This plate carries the gearbox of a linear axis. Datum: near edge (y), midline (x, right positive), mm.

- Six runner blocks below: x ±70, y 48.5, 219, 383; M6 on 35 × 35. The left ones locate by their outer sides, x −94. Nipples at y 169 and 333, their axes 6 below the plate's underside, need a 15 mm coupler from either side.
- Gearbox slide, 10 thick, on top: M8 at x −80 and 70, y 17 and 105. Its 67.7 pinion passes down at (−10.8, 61); its 110 pilot stands 2 below the slide. Both shift ±1 across.
- M6 above: (−98.8, 61); (±100, 24 and 98).
- Greasing axle below: M8 at (1.9, 147.3), fed by an M6 nipple above.
- Payload: M10 at x ±41, y 297 and 415.
- Load plate starts at y 447. A bar under the gap has M8 at x 10 and 26, y 436, and a 10 × 32 cross key, 3 proud, at y 410.

Thrust 3.35 kN; 14 kN at the stop.

Block seats, gearbox and payload must share one flat, stiff piece, so I mill it from C45 and blacken it. The plate is 220 × 425 × 22 mm; with its tongue and lip it needs a blank that holds 220 × 445 × 25 mm.

The pinion opening is 71 mm, enough for 67.7 mm and 1 mm of shift each way. It leaves only 1 mm to the nearest counterbore, so it can't grow. Around it a recess, 113 mm wide and 3 mm deep, clears the gearbox's pilot.

Block screws sink 9 mm, which puts their heads no higher than that recess's floor and leaves 13 mm under them. A 3 mm lip below the left edge bears on the left blocks' sides and squares the plate to the rail. Shallow ways, 20 mm wide, let the grease coupler in from the sides.

Toward the load plate a 6 mm tongue reaches 20 mm into the gap, low enough for two M8 heads above it. The key's slot is 36 mm long for a 32 mm key: it takes thrust along the axis but leaves the sideways position to the lip.

CAD program (build123d, mm):

```python
"""Drive plate."""

import math
from build123d import *

PITCHES = {4: 0.7, 5: 0.8, 6: 1, 8: 1.25, 10: 1.5, 12: 1.75}  # metric coarse
TAP_DRILL = {4: 3.3, 5: 4.2, 6: 5, 8: 6.8, 10: 8.5, 12: 10.2}
CLEAR = {4: 4.5, 5: 5.5, 6: 6.6, 8: 9}
SINK_D = {5: 10, 6: 11, 8: 15}  # counterbores
DRILL_POINT = 140
EDGE_BREAK = 0.5  # on cut edges that a hand meets
BEAM = 200
RAIL_X = 70
BLOCK_W = 48
BLOCK_L = 84
BLOCK_SCREWS = 35
MODULE, HELIX, PINION_TEETH = 2, 19.5283, 30
LEAN = math.tan(math.radians(HELIX))
RACK_PITCH = math.pi * MODULE / math.cos(math.radians(HELIX))
PINION_R = PINION_TEETH * RACK_PITCH / (2 * math.pi)
RACK = 24
RACK_BACK_X = 43
RACK_LINE_X = RACK_BACK_X - RACK + MODULE
PINION_Z = BEAM + 5
KEY_B = 10
KEY_L = 32
KEY_WAY = 3.3
FELT_TEETH = 18
FELT_Z = BEAM + 6
AXLE_THREAD = 10
FELT_R = FELT_TEETH * RACK_PITCH / (2 * math.pi)
PLATE_W, PLATE_T, PLATE_EDGE, PLATE_SINK, PLATE_GAP = 220, 22, 1, 9, 22
LIP_X, LIP_H = -RAIL_X - BLOCK_W / 2, 3  # datum edge under the left side, for the master rail's blocks
PLATE_R, LIP_RUN_OUT = 1.5, 4  # upright corners; the break of the lower edges ends so far before the lip
GUN_WAY, GUN_WAY_DEEP = 20, 2.5  # from each inner nipple to the plate's edge, for a grease coupler of 15
DRIVE_Y, DRIVE_L, DRIVE_BLOCKS = 86, 425, (48.5, 219, 383)
TOOL_HOLES, DRIVE_TOOL_Y, TOOL_MOUTH = (82, 118), 356, 11  # four M10 in each plate for the payload
EDGE_HOLE_X, EDGE_HOLE_Y, EDGE_THREAD = 100, (24, 98), 12  # M6 for the chain bracket, on either side
PINION_WAY = 71
PILOT_ROOM, PILOT_ROOM_H = 113, 3  # the gearbox's pilot stands through the slide plate, and shifts with it
TONGUE_X, TONGUE_L, TONGUE_T, TONGUE_R, TONGUE_HOLES = (1, 35), 20, 6, 8.5, (10, 26)  # each plate's tongue, low in the gap, takes two screws from above
TIE_KEY_IN = 15
TIE_KEY_FLOAT = 2
SLIDE_W = 170
SLIDE_BORE_X = -6
SLIDE_SCREW_X = (-80, 70)
SLIDE_SCREW_Y = 44
GEARBOX_X = RACK_LINE_X - PINION_R
GEARBOX_Y = 147
FELT_X, FELT_Y = RACK_LINE_X - FELT_R, GEARBOX_Y - (FELT_Z - PINION_Z) * LEAN + 13 * RACK_PITCH
ECCENTRIC_D = 18
ECCENTRIC_X = GEARBOX_X - SLIDE_BORE_X - SLIDE_W / 2 - ECCENTRIC_D / 2
SIDES = (-1, 1)


def block_holes(rows):
    return [(side * RAIL_X + i * BLOCK_SCREWS / 2, y + j * BLOCK_SCREWS / 2) for y in rows for side in SIDES for i in SIDES for j in SIDES]


def gun_ways(rows, way):
    """Where the ways to the inner blocks' nipples open in a plate's edges."""
    return [(side * PLATE_W / 2, y - way * NIPPLE_Y) for y in rows[::way][1:] for side in SIDES]


def tool_holes(y):
    return [(i * TOOL_HOLES[0] / 2, y + j * TOOL_HOLES[1] / 2) for i in SIDES for j in SIDES]


def at_gap(length, way, points):
    """Points given from the middle of a plate's edge at the gap, which lies at its far (1) or near (-1) end."""
    return [(way * x, length * (way > 0) + way * y) for x, y in points]


SLIDE_SCREWS = [(x, GEARBOX_Y - DRIVE_Y + side * SLIDE_SCREW_Y) for x in SLIDE_SCREW_X for side in SIDES]
EDGE_HOLES = [(side * EDGE_HOLE_X, y) for side in SIDES for y in EDGE_HOLE_Y]
TONGUE = [(TONGUE_X[1], 0), (TONGUE_X[1], TONGUE_L), (TONGUE_X[0], TONGUE_L), (TONGUE_X[0], 0)]
TONGUE_SCREWS = [(x, PLATE_GAP / 2) for x in TONGUE_HOLES]


def tapped(d, depth):
    """A blind tapped hole down from z = 0, drilled three pitches deeper than its thread."""
    core, deep = TAP_DRILL[d], depth + 3 * PITCHES[d]
    point = core / 2 / math.tan(math.radians(DRILL_POINT / 2))
    section = Wire.make_polygon([(0, 0), (d / 2, 0), (d / 2, -depth), (core / 2, -depth), (core / 2, -deep), (0, -deep - point)])
    return Solid.revolve(Plane.XZ * Face(section), 360, Axis.Z)


NIPPLE_D = 6
ELBOW_NIPPLE = (9, 12.5, 90, 8, 4.5)  # on the inner blocks, greased from the side
NIPPLE_Y = BLOCK_L / 2 + ELBOW_NIPPLE[3]  # from the middle of the block


def carriage_plate(length, rows, tool_y, way):
    with BuildPart() as plate:
        Box(PLATE_W, length, PLATE_T, align=(Align.CENTER, Align.MIN, Align.MIN))
        fillet(plate.edges().filter_by(Axis.Z), PLATE_R)
        chamfer(plate.edges().group_by(Axis.Z)[-1], PLATE_EDGE)
        with BuildSketch() as tongue:
            Polygon(*at_gap(length, way, [(-RAIL_X, -TONGUE_L), (RAIL_X, -TONGUE_L), (RAIL_X, 0), *TONGUE, (-RAIL_X, 0)]), align=None)
            fillet(tongue.vertices().filter_by(lambda v: abs(v.X) < RAIL_X - 1), TONGUE_R)
        extrude(amount=TONGUE_T)
        chamfer(plate.edges().group_by(Axis.Z)[0], EDGE_BREAK)
        for x, depth in ((LIP_X + LIP_RUN_OUT, 0), (LIP_X, LIP_H)):  # the land beside the lip, and the lip
            with BuildSketch(Plane.XY.offset(EDGE_BREAK)):
                RectangleRounded(PLATE_W, length, PLATE_R, align=(Align.CENTER, Align.MIN))
                with Locations((x, 0)):
                    Rectangle(PLATE_W, length, align=(Align.MAX, Align.MIN), mode=Mode.INTERSECT)
            extrude(amount=-EDGE_BREAK - depth)
        with BuildSketch(Plane.XY.offset(GUN_WAY_DEEP)):
            with Locations(*gun_ways(rows, way)):
                SlotCenterToCenter(PLATE_W - 2 * RAIL_X, GUN_WAY)
        extrude(amount=-GUN_WAY_DEEP - LIP_H, mode=Mode.SUBTRACT)
        chamfer(plate.edges().group_by(Axis.Z)[0], EDGE_BREAK)
        with Locations(Plane.XY.offset(PLATE_T)):
            with Locations(*block_holes(rows)):
                CounterBoreHole(CLEAR[6] / 2, SINK_D[6] / 2, PLATE_SINK)
                CounterSinkHole(SINK_D[6] / 2, SINK_D[6] / 2 + EDGE_BREAK, PLATE_SINK, 90)
            with Locations(*tool_holes(tool_y)):
                CounterSinkHole(10 / 2, TOOL_MOUTH / 2, counter_sink_angle=90)
        with Locations(*at_gap(length, way, TONGUE_SCREWS)):
            Hole(CLEAR[8] / 2)
        with BuildSketch():
            with Locations(*at_gap(length, way, [(0, -TIE_KEY_IN)])):
                SlotOverall(KEY_L + 2 * TIE_KEY_FLOAT, KEY_B)
        extrude(amount=KEY_WAY, mode=Mode.SUBTRACT)
    return plate.part


blank = carriage_plate(DRIVE_L, DRIVE_BLOCKS, DRIVE_TOOL_Y, 1)
with BuildPart() as plate:
    add(blank)
    with Locations(Plane.XY.offset(PLATE_T)):
        with Locations((GEARBOX_X, GEARBOX_Y - DRIVE_Y)):
            CounterBoreHole(PINION_WAY / 2, PILOT_ROOM / 2, PILOT_ROOM_H)
        with Locations(*SLIDE_SCREWS):
            Hole(8 / 2)
        with Locations(*EDGE_HOLES, (ECCENTRIC_X, GEARBOX_Y - DRIVE_Y)):
            add(tapped(6, EDGE_THREAD), mode=Mode.SUBTRACT)
        with Locations(*EDGE_HOLES):
            CounterSinkHole(6 / 2, 6 / 2 + EDGE_BREAK, EDGE_THREAD, 90)
        with Locations((FELT_X, FELT_Y - DRIVE_Y)):  # a nipple above feeds the felt pinion's axle below
            Hole(NIPPLE_D / 2)
    with Locations(Location((FELT_X, FELT_Y - DRIVE_Y, 0), (180, 0, 0))):
        add(tapped(8, AXLE_THREAD + 2), mode=Mode.SUBTRACT)

result = plate.part
```
